- Planet gear in the last stage of a small robot joint; runs between a sun and a fixed ring.
- Sun: 16 teeth. Ring: 80 teeth. Both are module 0.5, 20°, shifted by 0.3, and the planet's axis is 12.15 mm from theirs.
- It turns on a drawn-cup needle bearing, 8 mm outside and 7.8 mm long, which takes its size from the hole it's pressed into.
- Room: a 17.6 mm round pocket, with 8.1 mm between thrust washers.
- Load at stall: 384 N at each of the two meshes, in either direction. Up to 200 rpm on its pin.
- Play in the two meshes together: about 0.04 mm. The shop can't grind teeth.
- Packed in grease, indoors.
- Three to a joint, 9,000 a year.

With 16 and 80 teeth around it, the planet has 32. It uses nearly all the width there is, 8 mm, because the root stress is then 384 / (8 x 0.5) x 3, about 290 MPa, and it reverses as the tooth meshes with sun and ring in turn. Case-hardened 16MnCr5 suits that.

The blank is turned, hobbed right through and hardened. Since the teeth stay as hobbed, the bore is ground afterwards, true to the pitch line. It is 7.98 mm, tight enough to size the needle cup. The rim between bore and tooth roots is 3.4 mm. Each tooth is cut 0.01 mm thin as this gear's share of the play. The tips reach 17 mm, 0.3 mm inside the pocket, and both ends are chamfered 0.3 mm outside and 0.15 mm at the bore.

CAD program (build123d, mm):

```python
"""Output planet."""

from math import acos, cos, degrees, pi, radians, sin, tan
from build123d import *

LEAD_IN = 0.3
PRESS = 0.02  # interference on the diameter
FINE_LEAD_IN = 0.15
MODULE, PRESSURE_ANGLE = 0.5, 20
PLANET_TEETH = 32
OUTPUT_THINNING = 0.01
TOOTH_DEPTH, ROOT_ROUND = 2.25 * MODULE, 0.38 * MODULE
PLANET_D = MODULE * (PLANET_TEETH + 2)
OUTPUT_FACE = 8
PLANET_BORE = 8
NEEDLE_SEAT_D = PLANET_BORE - PRESS  # R6, for an ISO 3245 drawn cup that turns with its planet and takes its size from this seat


def polar(r, angle):
    return r * cos(radians(angle)), r * sin(radians(angle))


def turned(outline):
    """The section of a turned piece, from its (diameter, z) corners."""
    with BuildSketch(Plane.XZ) as section:
        with BuildLine():
            Polyline([(d / 2, z) for d, z in outline], close=True)
        make_face()
    return section.sketch


def gear_section(teeth, shift, thinning, outer_d, inner_d, inner_round=0, outer_round=0, turn=0):
    """Involute teeth between two diameters, rounded over the given heights; the first is centred on the angle turn."""
    alpha, step = radians(PRESSURE_ANGLE), 360 / teeth
    pitch_r = MODULE * teeth / 2
    base_r, low, high = pitch_r * cos(alpha), inner_d / 2 + inner_round, outer_d / 2 - outer_round
    involute = lambda a: tan(a) - a
    half = (MODULE * (pi / 2 + 2 * shift * tan(alpha)) - thinning) / 2 / pitch_r + involute(alpha)
    flank_angle = lambda r: degrees(half - involute(acos(min(base_r / r, 1))))
    radii = [low + (high - low) * k / 6 for k in range(7)]
    edges = []
    for middle in (turn + k * step for k in range(teeth)):
        rising = [Vector(polar(r, middle - flank_angle(r))) for r in radii]
        falling = [Vector(polar(r, middle + flank_angle(r))) for r in reversed(radii)]
        edges += [Edge.make_spline(rising),
                  Edge.make_three_point_arc(rising[-1], polar(outer_d / 2, middle), falling[0]),
                  Edge.make_spline(falling),
                  Edge.make_three_point_arc(falling[-1], polar(inner_d / 2, middle + step / 2), polar(low, middle + step - flank_angle(low)))]
    return Sketch([Face(Wire(edges))])


def planet_section(thinning):
    return gear_section(PLANET_TEETH, 0, thinning, PLANET_D, PLANET_D - 2 * TOOTH_DEPTH, ROOT_ROUND)


def chamfered_ring(d, bore, length, outer, inner):
    """The outline of a ring whose outer and inner edges are broken."""
    return [(bore + 2 * inner, 0), (d - 2 * outer, 0), (d, outer), (d, length - outer), (d - 2 * outer, length),
            (bore + 2 * inner, length), (bore, length - inner), (bore, inner)]


bore = NEEDLE_SEAT_D
face = OUTPUT_FACE
thinning = OUTPUT_THINNING

with BuildPart() as gear:
    revolve(turned(chamfered_ring(PLANET_D, bore, face, LEAD_IN, FINE_LEAD_IN)), Axis.Z)
    extrude(planet_section(thinning), face, dir=(0, 0, 1), mode=Mode.INTERSECT)

result = gear.part
```
